- Job: the only frame of a hand-held tape gun. It carries roll axle, handle and cutting head, all on its front face.
- Datum: axle axis; x to the back, y up, mm.
- Axle: 8 mm hexagon that must not turn, with a 16 mm collar. The collar's seat lies 1.5 mm behind the front face. An M5 screw holds it from the back.
- Handle: two spigots, 6.9 across and 1.3 long, at (-33.5, -76.5) and (-3.5, -76.5).
- Cutting head: two like spigots at (-86.3, -49.7) and (-76.5, -23.5). The first is also the axis of a 35 mm roller, which must stand about 2 mm proud of the plate on the side away from the axle.
- Loads: 100 N on the roller, 27 mm in front of the face; 70 N on the axle, 27.6 mm in front.
- Indoors, sometimes damp. 100,000 a year.

Both loads stand off the face, so the plate works in bending. The roller gives 100 x 27.8 = 2.8 N m, or 144 MPa over a 50 mm width of 1.52 mm sheet. The axle gives 2.1 N m, or 181 MPa over 30 mm. Peaks beside the collar will be higher, so the steel is S355.

A panel pressed 1.5 mm back puts the axle's collar at its required depth and stiffens the sheet. A raised island breaks up its floor. The walls slope at 32 degrees and the bends are rounded, so that the sheet draws without tearing.

The axle's hole is a hexagon, 8.3 mm across flats, which keys it. Four 7.2 mm holes take the spigots with 0.3 mm of play. The edge round the roller has a 16.2 mm radius and lets it stand proud.

At this volume the plate is blanked from coil, then embossed, trimmed and pierced in a second tool. Powder coat follows, so the cut edges are covered too.

The model, in CadQuery:

```python
"""Side plate."""

from math import acos, atan2, cos, degrees, radians, sin, tan
import cadquery as cq

PIVOT = cq.Vector(-49.5, -76.5)  # centre of the handle's round front end; its spigots are measured from here
CHEEK = cq.Vector(-86, -48.5)  # centre of the cutting head's round end
RUNNING_PLAY = 0.3
SPIGOT_D = 6.9
HEAD_L = 47
HEAD_R = 9
HANDLE_SCREWS = (16, 46)
CHEEK_R = 16.2
NOSE_R = 4.7
SHROUD_SCREW = cq.Vector(9.5, 25)
POST = cq.Vector(-0.3, -1.2)  # the roller's axis, off centre so that the roller stands 2 or more proud of the plate on the side away from the axle
AXLE_HEX = 8
PLATE_T, PLATE_NOSE, PLATE_CHIN = 1.52, CHEEK + cq.Vector(-16.1, 33), PIVOT.x - 6  # 16 gauge
PLATE_HUB_R, PLATE_NOTCH = 15, PIVOT + cq.Vector(-31.3, 18.3)
PANEL_DEPTH, PANEL_ANGLE, PANEL_FILLET = 1.5, 32, 2
PANEL = [(0, 0, 11.5), (-36, -6, 8), (-61, -26, 8), (-67, -50, 8), (-62, -60, 7), (-4, -60, 7)]  # x, y, radius of each corner
ISLAND = [(-23, -18, 11), (-59, -45, 8), (-20, -44, 10)]
ROLLER = CHEEK + POST
PLATE_HOLES = [ROLLER, CHEEK + SHROUD_SCREW, *(PIVOT + cq.Vector(x, 0) for x in HANDLE_SCREWS)]


def polar(r, angle):
    return cq.Vector(r * cos(radians(angle)), r * sin(radians(angle)))


def belt(circles, grow=0, z=0):
    """The outline of a belt round circles (x, y, radius), listed counter-clockwise, at height z."""
    rings = [(cq.Vector(x, y), r + grow) for x, y, r in circles]
    runs = []
    for (a, ra), (b, rb) in zip(rings, rings[1:] + rings[:1]):
        side = degrees(atan2((b - a).y, (b - a).x) - acos((ra - rb) / (b - a).Length))
        start, end = a + polar(ra, side), b + polar(rb, side)
        runs.append(((start.x, start.y), (end.x, end.y)))
    outline = cq.Workplane("XY", origin=(0, 0, z)).moveTo(*runs[0][0])
    for (_, end), (following, _) in zip(runs, runs[1:] + runs[:1]):
        outline = outline.lineTo(*end).tangentArcPoint(following, relative=False)
    return outline.close()


def hex_hole():
    """Keys the side plate on the axle"""
    return cq.Workplane("XY").polygon(6, (AXLE_HEX + RUNNING_PLAY) / cos(radians(30))).extrude(-10)


def plate_blank():
    bottom = PIVOT.y - HEAD_R
    back = belt([(0, 0, PLATE_HUB_R), (PLATE_NOSE.x, PLATE_NOSE.y, NOSE_R), (CHEEK.x, CHEEK.y, CHEEK_R), (PIVOT.x + HEAD_L, PIVOT.y, HEAD_R)])
    foot = (
        cq.Workplane("XY")
        .polyline([(PLATE_NOTCH.x, PLATE_NOTCH.y), (PLATE_CHIN, bottom), (PIVOT.x + HEAD_L, bottom), (0, 0)])
        .close()
        .extrude(-10)
        .edges(cq.selectors.NearestToPointSelector((PLATE_CHIN, bottom, -5)))
        .fillet(HEAD_R)
    )
    return back.extrude(-10).union(foot)


def pressed(depth):
    """All that lies behind the plate's surface at this depth in the sheet, with its panel and island."""
    shift, run = depth * tan(radians(PANEL_ANGLE / 2)), PANEL_DEPTH / tan(radians(PANEL_ANGLE))
    face, floor = -depth, -depth - PANEL_DEPTH
    form = (
        cq.Workplane("XY", origin=(-45, -35, -depth - 10))
        .box(160, 140, 20)
        .cut(belt(PANEL, shift, face).extrude(-PANEL_DEPTH, taper=90 - PANEL_ANGLE))
        .union(belt(ISLAND, run - shift, floor).extrude(PANEL_DEPTH, taper=90 - PANEL_ANGLE))
    )
    for level, radius in ((face, PANEL_FILLET + PLATE_T - depth), (floor, PANEL_FILLET + depth)):
        form = form.edges().filter(lambda e: abs(e.Center().z - level) < 0.01 and e.Length() < 120).fillet(radius)
    return form


plate = (
    plate_blank()
    .intersect(pressed(0))
    .cut(pressed(PLATE_T))
    .cut(cq.Workplane("XY").pushPoints(PLATE_HOLES).circle((SPIGOT_D + RUNNING_PLAY) / 2).extrude(-10))
    .cut(hex_hole())
)

result = plate
```
